This is the closing disc of a DN100 butterfly valve for water and oil at 16 bar, turned a quarter turn by a stem along its own diameter; 3,000 are needed a year. Measured from the disc's centre, the rubber seat has a bore of 48 mm radius, with flats 43.8 mm out where the stem passes through, and it seals when squeezed by about 0.8 mm at the rim and 1.2 mm at the flats. The stem enters from the top, 15.9 mm round down to 6.5 mm below the centre and then a 14.1 mm square with rounded corners, fully formed from 9 mm below the centre to 42 mm below it, where it tapers to a 13.9 mm round foot that runs on out of the disc and through the seat; it brings 73 Nm, and the shut disc takes 11.6 kN from the line.

The disc has to seal all round, carry 11.6 kN to the stem and block little of the flow when open. I sand-cast it in ductile iron, machine rim and hub, and plate it with nickel against the water.

The rim's radius is 48.8 mm, for 0.8 mm of squeeze, and the hub is cut flat at 45 mm, for 1.2 mm on the seat's flats. The rim is 5 mm thick. Its edges are rounded 1.5 mm, and the round runs on over the hub's ends, so no outer edge cuts the rubber. The bore's two mouths are rounded 0.5 mm, before plating, as sharp ones would cut into the squeezed flats. The lower mouth is also round, 16 mm across and 3 mm deep: the flat stands up to 1.2 mm into it beside the stem's foot, and a square there would scrape the rubber at every turn, even with its edge rounded.

The disc thickens to 13 mm near the middle. The hub is 25 mm across, which leaves 4.5 mm of wall round the 16 mm bore and shades about a third of the open passage. From 10 to 42 mm below the centre the bore is broached to a 14.2 mm square, which ends where the stem's full square does. The upper part stays round, so the stem slides straight in.

The part in CadQuery (millimetres):

```python
"""Disc."""

import cadquery as cq

BORE_R = 48
SEAT_R = 60
SQUEEZE = 0.8
DISC_R, RIM_T, RIM_ROUND, DISC_T, HUB_D, HUB_END = BORE_R + SQUEEZE, 5, 1.5, 13, 25, 45
STEM_D = 16
DRIVE_AF = 14.2
DRIVE_TOP = -10
DRIVE_END = -42  # the stem's full square ends here
MOUTH_ROUND = 0.5


def both_sides(points):
    return points + [(x, -y) for x, y in reversed(points)]


DISC_FACE = [(DISC_R - 4, RIM_T / 2), (DISC_R - 9, RIM_T / 2 + 2), (8, DISC_T / 2), (0, DISC_T / 2)]


def hub(across):
    """The hub, blended into a length of the rim."""
    return (
        cq.Workplane("XY")
        .cylinder(2 * HUB_END, HUB_D / 2)
        .union(cq.Workplane("XY").box(RIM_T, across, 2 * HUB_END))
        .edges("|Z")
        .filter(lambda edge: 1 < abs(edge.Center().y) < HUB_D / 2)
        .fillet(3)
    )


# the rim's round runs on over both ends of the hub
rounded = (
    hub(2 * SEAT_R)
    .faces("<Z or >Z")
    .edges()
    .fillet(RIM_ROUND)
    .union(cq.Workplane("XY").box(2 * HUB_D, 2 * SEAT_R, 2 * (HUB_END - RIM_ROUND)))
)

disc = (
    cq.Workplane("YX")
    .polyline(both_sides([(DISC_R, RIM_T / 2), *DISC_FACE]))
    .close()
    .revolve(360, (0, 0, 0), (0, 1, 0))
    .edges(cq.selectors.RadiusNthSelector(-1))
    .fillet(RIM_ROUND)
    .union(hub(HUB_D + 5))
    .intersect(rounded)
)

stem = cq.Workplane("XY", origin=(0, 0, DRIVE_TOP)).circle(STEM_D / 2).extrude(HUB_END - DRIVE_TOP)
# the lower mouth is round, so that no corner scrapes the seat
mouth = cq.Workplane("XY", origin=(0, 0, -HUB_END)).circle(STEM_D / 2).extrude(DRIVE_END + HUB_END)
drive = (
    cq.Workplane("XY", origin=(0, 0, DRIVE_END))
    .circle(STEM_D / 2)
    .extrude(DRIVE_TOP - DRIVE_END)
    .intersect(cq.Workplane("XY").box(DRIVE_AF, DRIVE_AF, 4 * HUB_END))
)

# both mouths are rounded before the square joins them; clean=False keeps the bore's cylinders as separate faces
result = (
    disc.cut(stem)
    .cut(mouth)
    .faces("<Z or >Z")
    .edges("%CIRCLE")
    .filter(lambda edge: abs(edge.radius() - STEM_D / 2) < 0.01)
    .fillet(MOUTH_ROUND)
    .cut(drive, clean=False)
)
```
